One finger must free and lift the lid of a portable console. Design the swinging catch on the lid's front edge. Origin: middle of that edge at the lid's back; x along the edge, y outward, z towards the base.

1. It hangs between two ears whose faces are at x ±25.4. Pins of 2.5 mm diameter, at y 4, z 6.36, reach 5 mm inward from them.
2. The keeper on the base is 52 mm wide. It stands out to y 4.5 and lies between z 15.5 and 17.5.
3. The lid's edge is a flat face at y 0 between z 3 and 12.5. From z 3 it rounds into the lid's back at a radius of 3 mm.
4. Two springs press outward from the lid at x ±12, z 3.2. They are 4.2 mm in diameter, 9.5 mm long when free, with a rate of 3.9 N/mm, in seats 4.5 mm deep.
5. It catches by at least 1.5 mm and snaps shut by itself.
6. Finger force: up to 20 N.
7. Outward limit: y 20. Volume: 500 a year.

The springs push above the pivot, so they turn the hook inward. A pad above the hook's throat rests on the lid's edge and sets the closed position.

The hook's barb stands at y 2.3, under a keeper that reaches 4.5, so it catches 2.2 mm. A ramp at 30 degrees starts outside the keeper's edge and pushes the hook aside as the lid closes. Swung 19 degrees, the barb clears the keeper by 1.5 mm, and the tail then meets the lid as a stop.

A lip 26 mm wide and 8 mm long takes the finger. Pulling it away from the base frees the hook and lifts the lid in one move. The springs, 1.5 mm compressed, need about 2 x 3.9 x 1.5 x 3.2/7 = 5 N there to start, and 2 x 3.9 x 2.5 x 2.8/5 = 11 N at full swing. At 20 N on its tip the lip bends at 20 x 8/(26 x 2.5²/6) = 6 MPa.

Apart from the lip and the rounded lower corners, the profile is constant over 50 mm, so it is milled from 6061-T6 bar, then drilled for pins and springs and powder coated.

The part in CadQuery (millimetres):

```python
"""Latch. The pad rests on the lid's edge; the tail meets it when the hook is clear of the keeper."""

import cadquery as cq
from math import radians, tan

DECK_LIP = 2
EDGE_BREAK = 0.5
SHELL_T = 9.53
AXIS_BACK = 5.5
AXIS_H = 10
LATCH_W = 50
LATCH_PLAY = 0.4
LATCH_OUT = 7
EAR_X = LATCH_W / 2 + LATCH_PLAY
EAR_T = 6.35
PIVOT_Y = 4
PIVOT_Z = SHELL_T - EAR_T / 2
PIVOT_BORE = 2.7
PIVOT_L = 10
PIVOT_X = EAR_X - PIVOT_L / 2
LIP_W, LIP_OUT, LIP_T = 26, 8, 2.5  # a finger under it frees the hook and lifts the lid in one move
LATCH_TAIL, LATCH_PAD, THROAT_Y, BARB_Y, BARB_LAND, RAMP = (1.5, 0.3), (7.5, 12), 4.9, 2.3, 0.7, 4.5  # catches 2.2 deep, lets go by 1.5
LATCH_BREAK, LATCH_TIP_R = 1, 5
HOOK_Z = AXIS_BACK + AXIS_H + DECK_LIP + 0.1
LATCH_TIP = HOOK_Z + BARB_LAND + RAMP
SPRING_X = 12
SPRING_Z = 3.2
SPRING_BORE = 4.8
SPRING_OUT = 3.5
SIDES = (1, -1)

tail_y, tail_z = LATCH_TAIL
face = (
    cq.Workplane("XZ")
    .rect(LATCH_W, LATCH_TIP, centered=(True, False))
    .extrude(-LATCH_OUT)
    .edges("|Y").edges(">Z")
    .fillet(LATCH_TIP_R)
)
latch = (
    cq.Workplane("YZ")
    .polyline([
        (LATCH_OUT, tail_z), (LATCH_OUT, LATCH_TIP), (BARB_Y + RAMP * tan(radians(30)), LATCH_TIP), (BARB_Y, HOOK_Z + BARB_LAND),
        (BARB_Y, HOOK_Z), (THROAT_Y, HOOK_Z), (THROAT_Y, LATCH_PAD[1]), (0, LATCH_PAD[1]), (0, LATCH_PAD[0]),
        (tail_y, LATCH_PAD[0]), (tail_y, tail_z),
    ])
    .close()
    .extrude(LATCH_W / 2, both=True)
    .intersect(face)
    .faces(">Y").edges("not <Z")
    .chamfer(LATCH_BREAK)
)

lip = (
    cq.Workplane("XZ", origin=(0, LATCH_OUT, tail_z + LIP_T / 2))
    .slot2D(LIP_W, LIP_T)
    .extrude(-LIP_OUT)
    .faces(">Y").edges()
    .chamfer(EDGE_BREAK)
)
latch = latch.union(lip)

for side in SIDES:
    pivot = (
        cq.Workplane("YZ", origin=(side * LATCH_W / 2, PIVOT_Y, PIVOT_Z))
        .circle(PIVOT_BORE / 2)
        .extrude(-side * (LATCH_W / 2 - PIVOT_X + 0.5))
    )
    latch = latch.cut(pivot)

springs = (
    cq.Workplane("XZ")
    .pushPoints([(x, SPRING_Z) for x in (-SPRING_X, SPRING_X)])
    .circle(SPRING_BORE / 2)
    .extrude(-SPRING_OUT)
)
latch = latch.cut(springs)

result = latch
```
